A drone's battery pack slides down two upright rails on the fuselage's flank. Something at the foot of each rail must end that slide and carry the pack.

Datum: the rail's middle line, its flat lower end and the flank's surface.
- The pack's shoe comes to rest level with the rail's end. It is 48 mm wide and fills the space from 0.5 to 13 mm off the flank. A slot 29 mm wide runs through its middle.
- The pack's back plate passes 13 mm off the flank, so everything, screw heads included, stays within 12.5 mm.
- A frame behind the flank, which is 2.1 mm thick there, offers one M4 thread, 6 mm below the rail's end.
- The pack weighs 17 kg and rests on two stops. A landing reaches 3 g, which makes 250 N on each.
- Rain and grit. 1,200 a year.

The shoe is hollow in the middle, so the stop has to reach past its slot. At 44 mm wide it bears on more than 4 mm of metal on each side. 250 N there is only a few megapascals.

A plain block does the job: 44 × 12 × 10.5 mm, milled from 6061 flat bar. With 10.5 mm of depth it catches 10 of the shoe's 12.5 mm and stays 2.5 mm clear of the pack's back. The M4 head lies in a counterbore 4.4 mm deep, below the surface.

One screw could let a block turn. Here the top face lies against the rail's flat end, which keeps it square. Corners are rounded at 2 mm, then it is tumbled and anodised.

CAD program (CadQuery, mm):

```python
"""Rail stop. X points out from the flank, Z up; Z = 0 is halfway up the rail, 50 mm above its lower end."""

import cadquery as cq

RAIL_H = 100
RAIL_T = 10.5
CLEAR = {2.5: 2.9, 3: 3.4, 4: 4.5, 5: 5.5, 6: 6.6, 8: 9}

stop = (
    cq.Workplane("YZ", origin=(0, 0, -RAIL_H / 2 - 6))
    .rect(44, 12)
    .extrude(RAIL_T)
    .edges("|X")
    .fillet(2)
    .faces(">X")
    .workplane()
    .cboreHole(CLEAR[4], 7.5, 4.4)
)

result = stop
```
